Under a drone's hub, two live battery terminals (44.4 V, 320 A at peak) face down through a 76 mm hole in the lower plate. Design the cover that insulates them from each other and from spray, and that won't feed a fire.

Datum: the hole's centre, on the plate's underside, z up. The terminals' faces are at x = 0, y = ±10, z = 8. Each holds a lug 12 mm wide, whose 8.5 mm barrel starts at x = 11, z = 5.5 and runs 10 mm down at 45 degrees toward +x. The 8.5 mm leads go on in line with the barrels, and leave through bought grommets for 12 mm holes in 2 mm wall. A circuit board lies at z = 15. Six M3 threads sit on a 44 mm radius, at 30 degrees and every 60. A 3 mm foam ring, 104 x 76 mm, with a 6 mm hole at each screw, seals at 2 mm thick. Water that gets in must drain through a bought umbrella valve with a 3 mm stem and 12 mm rim, without preload, so that a few millimetres of water open it. The battery's handle passes at z = -20. Yearly need: 1,500.

Live terminals call for an insulator that resists flame, so I mould the cover in V0 glass-filled nylon. A 104 mm flange, 2.5 mm thick, carries the gasket. Six 6 mm stops stand 2 mm proud round the screws, so tightening can't crush the foam further.

In the middle a well with 2 mm walls drops to z = -14, clear of the battery's handle. Its end wall is slanted at 45 degrees, square to the leads, so both grommets sit flat. A hollow beyond that wall gives the leads their way out. The two grommet holes lie off the mould's pull and are drilled in a jig.

A wall 2.3 mm thick at its foot rises between the terminals to z = 13. That is 2 mm short of the board, and well past the lugs, so a lug that turns on its terminal can't touch its neighbour. The well's floor has a hole for the valve's stem and two 1.6 mm drains, which its rim covers.

The part in build123d (millimetres):

```python
"""Belly cover. The insulating lid under the main terminals, with a wall between plus and minus; z = 0 is the lower plate's underside"""

import math
from build123d import *

DRAFT = 1
CLEARANCE = {3: 3.4, 4: 4.5, 5: 5.5, 6: 6.6}
BELLY_HOLE_D, BELLY_COVER_D, BELLY_COVER_T, BELLY_STOP_D = 76, 104, 2.5, 6
WELL_REAR, WELL_HALF, WELL_DEPTH, WELL_WALL = -18, 21.5, 14, 2  # the belly cover's well, under the main terminals
BARRIER_X, BARRIER_T, BARRIER_TOP = (-9, 23), 2.3, 13  # its wall between plus and minus
DRAIN, DRAIN_STEM_D, DRAIN_HOLE_D, DRAIN_HOLE_R = (-6, 11), 3, 1.6, 3.6
BOARD_POST_R = 44
BOARD_POST_H = 15
BOARD_POST_ANGLES = (30, 150, 270)
MAIN_LEAD_Y = 10
TERMINAL_H = 7
LUG_REACH = 11
LUG_DROP = 2.5
LUG_ANGLE = 45
LUG_TO_WALL = 12
GROMMET_HOLE = 12
GASKET_SQUEEZED = 2
LOW = (Align.CENTER, Align.CENTER, Align.MIN)


def tan(degrees):
    return math.tan(math.radians(degrees))


def polar(radius, degrees):
    return radius * math.cos(math.radians(degrees)), radius * math.sin(math.radians(degrees))


def post(places, d, z0, z1, draft=DRAFT, mode=Mode.ADD):
    """Round bosses or holes from z0 to z1: d across at z1, and wider toward z0 by the draft."""
    wide = d + 2 * abs(z1 - z0) * tan(draft)
    below, above = (wide, d) if z0 < z1 else (d, wide)
    with Locations(*[(x, y, min(z0, z1)) for x, y in places]):
        if draft:
            Cone(below / 2, above / 2, abs(z1 - z0), align=LOW, mode=mode)
        else:
            Cylinder(d / 2, abs(z1 - z0), align=LOW, mode=mode)


def holes(places, d, z0, z1):
    post(places, d, z0, z1, 0, Mode.SUBTRACT)


def block(x0, x1, y0, y1, z0, z1, mode=Mode.ADD, corner=0, taper=0):
    """A box from z0 toward z1, with round upright corners and a taper if wanted."""
    with BuildSketch(Plane.XY.offset(z0)) as plan:
        with Locations(((x0 + x1) / 2, (y0 + y1) / 2)):
            if corner:
                RectangleRounded(abs(x1 - x0), abs(y1 - y0), corner)
            else:
                Rectangle(abs(x1 - x0), abs(y1 - y0))
    extrude(plan.sketch, z1 - z0, taper=taper, mode=mode)


def board_posts():
    return [polar(BOARD_POST_R, a) for a in BOARD_POST_ANGLES]


def cover_screws():
    """The first three go into the board's posts."""
    return board_posts() + [polar(BOARD_POST_R, a + 180) for a in BOARD_POST_ANGLES]


def lug_barrel(y=0, z=0):
    """Where the barrel of a lug starts whose palm lies at y and z; z points along the lead."""
    return Pos(LUG_REACH, y, z - LUG_DROP) * Rot(0, 90 + LUG_ANGLE, 0)


def lead_wall(y=0):
    """On the inside of the belly cover's slanted wall, where a main lead passes it; measured from the lower plate's underside."""
    return lug_barrel(y, BOARD_POST_H - TERMINAL_H) * Pos(0, 0, LUG_TO_WALL)


def cover_well(skin):
    """The outside of the belly cover's well, moved inward by skin."""
    with BuildPart() as well:
        block(WELL_REAR + skin, BELLY_HOLE_D / 2, skin - WELL_HALF, WELL_HALF - skin, -GASKET_SQUEEZED, skin - WELL_DEPTH, corner=6 - skin, taper=2)
        split(bisect_by=Plane(lead_wall()).offset(WELL_WALL - skin), keep=Keep.BOTTOM)
    return well.part


def cover_tunnel(skin):
    """The outside of the hollow in which the leads leave the belly cover, moved into the plastic by skin."""
    half, roof = WELL_HALF - WELL_WALL + skin, GROMMET_HOLE / 2 + 2.3 + skin
    with BuildPart() as tunnel:
        block(0, BELLY_COVER_D / 2, -half, half, -GASKET_SQUEEZED - BELLY_COVER_T, BARRIER_TOP, taper=2)
        split(bisect_by=Plane(lead_wall()).offset(WELL_WALL - skin))
        split(bisect_by=Plane(lead_wall() * Pos(-roof, 0, 0) * Rot(0, 90, 0)))
    return tunnel.part


drilled = True

seat, floor = -GASKET_SQUEEZED, WELL_WALL - WELL_DEPTH
with BuildPart() as barrier:
    block(*BARRIER_X, -BARRIER_T / 2, BARRIER_T / 2, floor - 1, BARRIER_TOP, taper=0.6)
    split(bisect_by=Plane(lead_wall()).offset(WELL_WALL / 2), keep=Keep.BOTTOM)
with BuildPart() as cover:
    post([(0, 0)], BELLY_COVER_D, seat, seat - BELLY_COVER_T, 2)
    add([cover_well(0), cover_tunnel(WELL_WALL)])
    add([cover_well(WELL_WALL), cover_tunnel(0)], mode=Mode.SUBTRACT)
    add(barrier.part)
    post(cover_screws(), BELLY_STOP_D, seat, 0, 0)  # they limit the gasket's squeeze
    holes(cover_screws(), CLEARANCE[3], seat - BELLY_COVER_T, 0)
    holes([DRAIN], DRAIN_STEM_D, -WELL_DEPTH, floor)
    holes([(DRAIN[0] + s * DRAIN_HOLE_R, DRAIN[1]) for s in (1, -1)], DRAIN_HOLE_D, -WELL_DEPTH, floor)
    if drilled:
        with Locations(lead_wall(MAIN_LEAD_Y), lead_wall(-MAIN_LEAD_Y)):
            Cylinder(GROMMET_HOLE / 2, WELL_WALL, align=LOW, mode=Mode.SUBTRACT)

result = cover.part
```
